To change a winch's rope, a fitter reaches its clamps through a round-ended opening, 90 × 30 mm, in the flat top of an aluminium housing. This part closes the opening in normal use and keeps dust and fingers away from the turning drum. From the opening's centre, across its short side, the housing ends 22 mm away on one side and small screw heads begin 20 mm away on the other. It carries no load, comes off perhaps once a year, and 200 are needed annually.

Nothing loads this cover, so it can be the simplest part that stays flat: 2 mm aluminium sheet, laser-cut, tumbled to take off sharp edges, and left bare like the housing.

The short side is tight. At 38 mm wide it overlaps the opening by 4 mm on each edge and stays 1 mm short of the neighbouring screw heads. There is no room for screws along those edges, so they go at the ends. The cover is 120 mm long, 15 mm past the opening at each end, with one 4.5 mm hole 53 mm from the centre on either side.

Two screws are quick to undo and enough for a plate this small. There is no gasket; the cover keeps out fingers and coarse dust, not water.

CAD program (build123d, mm):

```python
"""Rope hatch."""

from collections import namedtuple
from build123d import *

HOUSING_H = 140
HATCH = (90, 30)
HATCH_Z = 180
HATCH_T = 2
UP = (0, 0, 1)
NY = (0, -1, 0)
BOTH = (-1, 1)
ON_BASE = (Align.CENTER, Align.CENTER, Align.MIN)
COARSE = {3: 0.5, 4: 0.7, 5: 0.8, 6: 1, 8: 1.25, 10: 1.5, 12: 1.75, 16: 2, 20: 2.5}
Holes = namedtuple("Holes", "points along d depth tap thread pitch ream sink", defaults=(0, 0, 0, False, 0))


def tapped(points, along, size, thread, pitch=None, sink=0):
    """Tapped holes, drilled three pitches deeper than their thread."""
    pitch = pitch or COARSE[size]
    return Holes(points, along, round(size - pitch + 0.01, 1), thread + 3 * pitch, size, thread, pitch, sink=sink)


def rod(points, along, d, length, mode=Mode.ADD):
    with Locations(*[Plane(p, z_dir=along) for p in points]):
        Cylinder(d / 2, length, align=ON_BASE, mode=mode)


def rounded(w, h, r, plane=Plane.XY, wall=0):
    """A rounded rectangle; with a wall, the section of a hollow bar."""
    with BuildSketch(plane) as sketch:
        RectangleRounded(w, h, r)
        if wall:
            RectangleRounded(w - 2 * wall, h - 2 * wall, r - wall, mode=Mode.SUBTRACT)
    return sketch.sketch


HATCH_HOLES = tapped([(s * (HATCH[0] / 2 + 8), HOUSING_H / 2, HATCH_Z) for s in BOTH], NY, 4, 8)

with BuildPart() as hatch:
    extrude(rounded(HATCH[0] + 30, HATCH[1] + 8, 4), HATCH_T)
    rod([(x, 0, 0) for x, _, _ in HATCH_HOLES.points], UP, 4.5, HATCH_T, Mode.SUBTRACT)

result = hatch.part
```
